Each side of a pool robot has a toggle latch. A hand lever turns on the tub and carries this part, which hooks over the cover and pulls it down. Sizes in mm: x outward from the centre line, y from the latch's middle, z from the pool floor, all with the latch shut.

- Lever: fills y ±49 from z 46 to 82.3, and y ±63 below that. Two 3 mm pins in it, along y at x 118.6, z 56.5, carry this part; their outer ends are at y ±53.
- Cover: a ledge to be pulled down, with its bearing top at x 118, z 90.5, 30 wide, and a lip 1.4 high outside it. Behind it the cover is flat at x 114 to 115.
- The part swings 116° on its pins once unhooked. Shut, it may not pass x 128.
- Pull: 100 N when the full robot is jerked up.
- Sun and chlorine; wet hands.

60,000 a year are needed.

The pull runs from two pins up to one hook in the middle, with the lever between, so the part is an arch around the lever. It stands about 0.8 mm off the lever's sides. I mould it in ASA for the sun.

The skin is 2.2 mm thick with a 3.4 mm rim. Each leg is about 13 mm wide, so 50 N gives under 2 MPa of plain tension there. The pin pulls about 3 mm behind and 3 mm inside the leg's middle, and that bending brings it to about 5 MPa. Behind each leg a rib 3 mm thick ends in a 3.25 mm eye. The pin bears on it with 50 / (3 × 3) = 5.6 MPa.

The top bar is worked hardest. The hook's 100 N bends it between the two eyes with 50 × (51.5 − 7.5) = 2200 N mm. Its skin alone, 2.2 mm thick and 15.4 mm high, has a section modulus of 2.2 × 15.4² / 6 = 87 mm³, which makes 25 MPa. The hook also pulls about 5 mm behind the skin and twists the bar, so I count on just under 30 MPa. ASA yields at about 45 MPa, so the bar bears the jerk 1.5 times over.

The hook is 30 mm wide and reaches down behind the ledge's lip to 0.1 mm above the ledge, so it must rise 1.3 mm before it can come off. A rib stiffens the top bar behind it. The upper ends of the side ribs are rounded and ride on the cover's flat, which keeps the hook over its ledge as the lever closes. Side cores draw the eyes and the room behind the hook.

The model, in CadQuery:

```python
"""Latch frame."""

import math
import cadquery as cq

DRAFT = 1
SEAM_Z = 68
LATCH_X, LATCH_CROWN_Z, LATCH_PLAN_R, LATCH_SIDE_R = 127.5, 63, 450, 130
LATCH_T = 2.2
LATCH_RIM = 3.4
LATCH_GAP = 0.8
LATCH_SLIT = 1.6
LEVER_HALF = 49
LEVER_TOP = 82.3
FRAME = [(0, 100, 400), (63, 96, 15), (63, 43.5, 2), (LEVER_HALF + LATCH_GAP, 48, 1.6), (LEVER_HALF + LATCH_GAP, LEVER_TOP - 1 + LATCH_SLIT, 7), (0, LEVER_TOP + LATCH_SLIT, 400)]  # y, z, corner radius
PIN_D = 3
PIN_PLAY = 0.25
EAR_T = 3
FRAME_EAR_Y = 51.5
FRAME_PIVOT = (118.6, 56.5)
HOOK_AT = (118, 90.5)
FRAME_EYE = (FRAME_PIVOT[0], FRAME_PIVOT[1] + PIN_PLAY / 2)
HOOK_HALF = 15
HOOK_PLAY = 0.1
KEEPER_LIP = 1.4
FACET_X = 115


def slope(angle):
    return math.tan(math.radians(angle))


def symmetric(half):
    """The whole outline from its right half."""
    return [*half, *[(-p[0], *p[1:]) for p in reversed(half) if p[0]]]


def outline(plane, corners, grow=0):
    """A closed wire through corners (x, y, radius), moved outward by grow."""
    points = [cq.Vector(c[0], c[1]) for c in corners]
    hand = math.copysign(1, sum(a.x * b.y - b.x * a.y for a, b in zip(points, points[1:] + points[:1])))
    bends = []
    for k, corner in enumerate(corners):
        into = (points[k] - points[k - 1]).normalized()
        onward = (points[(k + 1) % len(points)] - points[k]).normalized()
        out = cq.Vector(into.y + onward.y, -into.x - onward.x) * (hand / (1 + into.dot(onward)))
        tip, turn = points[k] + out * grow, into.cross(onward).z * hand
        if len(corner) < 3 or not corner[2]:
            bends.append([tip])
            continue
        r, half = max(corner[2] + math.copysign(1, turn) * grow, 0.2), math.acos(into.dot(onward)) / 2
        bends.append([
            tip - into * (r * math.tan(half)),
            tip + (onward - into).normalized() * (r * (1 / math.cos(half) - 1)),
            tip + onward * (r * math.tan(half)),
        ])
    wire = plane.moveTo(bends[0][0].x, bends[0][0].y)
    for k, bend in enumerate(bends):
        if k:
            wire = wire.lineTo(bend[0].x, bend[0].y)
        if len(bend) > 1:
            wire = wire.threePointArc(bend[1], bend[2])
    return wire.close()


def straight_sided(face):
    return all(e.Length() - (e.endPoint() - e.startPoint()).Length < 1e-5 for e in face.Edges())


def prism(*outlines):
    """A straight loft, whose flat sides are true planes."""
    sides = cq.Solid.makeLoft(list(outlines), True).Faces()
    flat = [cq.Face.makeFromWires(side.outerWire()) if straight_sided(side) else side for side in sides]
    return cq.Workplane(obj=cq.Solid.makeSolid(cq.Shell.makeShell(flat)).fix())


def facet_x(z):
    """The flat of the cover behind a latch."""
    return FACET_X - (z - SEAM_Z) * slope(2)


def latch_skin(depth, high=0.45, wide=9):
    """All that lies inside the latch's face, or a surface that deep under it."""
    r = LATCH_SIDE_R - depth
    arc = [(LATCH_X - LATCH_SIDE_R + r * math.cos(a), LATCH_CROWN_Z + r * math.sin(a)) for a in (-high, 0, high)]
    pivot = LATCH_X - LATCH_PLAN_R
    return (
        cq.Workplane("XZ")
        .moveTo(*arc[0])
        .threePointArc(arc[1], arc[2])
        .lineTo(60, arc[2][1])
        .lineTo(60, arc[0][1])
        .close()
        .revolve(2 * wide, (pivot, 0, 0), (pivot, 1, 0))
        .rotate((pivot, 0, 0), (pivot, 0, 1), -wide)
    )


def latch_prism(half, grow=0):
    root, tip = LATCH_X - 14, LATCH_X + 1
    corners, grow = symmetric(half), 0.15 + grow
    return prism(
        outline(cq.Workplane("YZ", origin=(root, 0, 0)), corners, grow).val(),
        outline(cq.Workplane("YZ", origin=(tip, 0, 0)), corners, grow - (tip - root) * slope(DRAFT)).val(),
    )


def latch_panel(half):
    """A curved panel with a rim, seen from +x."""
    return (
        latch_skin(0)
        .intersect(latch_prism(half))
        .faces("%TORUS")
        .edges()
        .fillet(0.9)
        .cut(latch_skin(LATCH_RIM))
        .cut(latch_skin(LATCH_T).intersect(latch_prism(half, -1.85)))
    )


def rib(y0, y1, z0, z1, tip=105):
    """A drafted block that narrows from the latch's face back to x = tip."""
    return (
        cq.Workplane("ZY", origin=(LATCH_X, 0, 0))
        .moveTo((z0 + z1) / 2, (y0 + y1) / 2)
        .rect(z1 - z0 + 0.2, y1 - y0 + 0.2)
        .extrude(LATCH_X - tip, taper=0.6)
    )


def upright(corners, half):
    """An outline in x and z, as far as half to each side."""
    return outline(cq.Workplane("XZ"), corners).extrude(half, both=True)


def hook_room(low):
    """The room behind the frame's hook, from height low; a side core draws it downward."""
    x, z = HOOK_AT
    top = HOOK_HALF + 1
    bottom = top + (z + 3 - low) * slope(1)
    sides = (
        cq.Workplane("YZ", origin=(100, 0, 0))
        .polyline([(-bottom, low), (bottom, low), (top, z + 3), (-top, z + 3)])
        .close()
        .extrude(30)
    )
    return upright([(x, low), (LATCH_X - 3.4, low), (LATCH_X - 3.4, LEVER_TOP + LATCH_SLIT), (LATCH_X - 5, z + 2.6), (x, z + 2.6)], 30).intersect(sides)


(x, z), (hx, hz) = FRAME_PIVOT, HOOK_AT
nose, root = facet_x(hz - 1), hz + KEEPER_LIP + 0.4
under_skin = latch_skin(LATCH_T / 2)

frame = latch_panel(FRAME).cut(hook_room(LEVER_TOP).intersect(latch_skin(LATCH_T)))

# ribs with the eyes at their feet; their round heads ride on the cover and keep the hook over its keeper
ear = (
    upright([(x - 3.1, z - 3.3, 3), (LATCH_X, z - 5), (LATCH_X, hz + 5.1), (nose + 2.4, hz + 4.9), (nose, hz + 1.5, 3), (nose, hz - 1), (FACET_X + 0.8, hz - 9)], 60)
    .intersect(rib(FRAME_EAR_Y - EAR_T / 2, FRAME_EAR_Y + EAR_T / 2, 20, 110))
    .intersect(under_skin)
)
frame = frame.union(ear).union(ear.mirror("XZ"))

# the hook, and the rib that stiffens the top bar behind it
hook = (
    upright([(LATCH_X, root), (LATCH_X, root + 2.5), (hx - 1.2, root + 2.3, 1), (hx - 1, hz + HOOK_PLAY, 0.8), (hx + 1, hz + HOOK_PLAY, 0.8), (hx + 1.2, root)], 30)
    .intersect(rib(-HOOK_HALF, HOOK_HALF, 20, 110))
    .intersect(under_skin)
)
stiffener = rib(-FRAME_EAR_Y, FRAME_EAR_Y, root + 0.3, root + 1.5, hx).intersect(under_skin)
frame = frame.union(hook).union(stiffener)

# notches in the back of the frame's rim, through which the core pins of its eyes pass
ex, ez = FRAME_EYE
notch_y = FRAME_EAR_Y + 2 * EAR_T
pin_way = (
    cq.Workplane("YZ", origin=(ex - 5, 0, 0))
    .moveTo((notch_y + 120) / 2, ez)
    .rect(120 - notch_y, 2 * 2.6)
    .extrude(5 + PIN_D / 2 + 0.4, taper=2)
)
# a bore each side; side cores draw them
bore_y = FRAME_EAR_Y - EAR_T
pin_bore = (
    cq.Workplane("XZ", origin=(0, -bore_y, 0))
    .moveTo(ex, ez)
    .circle((PIN_D + PIN_PLAY) / 2)
    .extrude(120 - bore_y)
)
for tool in (pin_way, pin_bore):
    frame = frame.cut(tool).cut(tool.mirror("XZ"))

result = frame
```
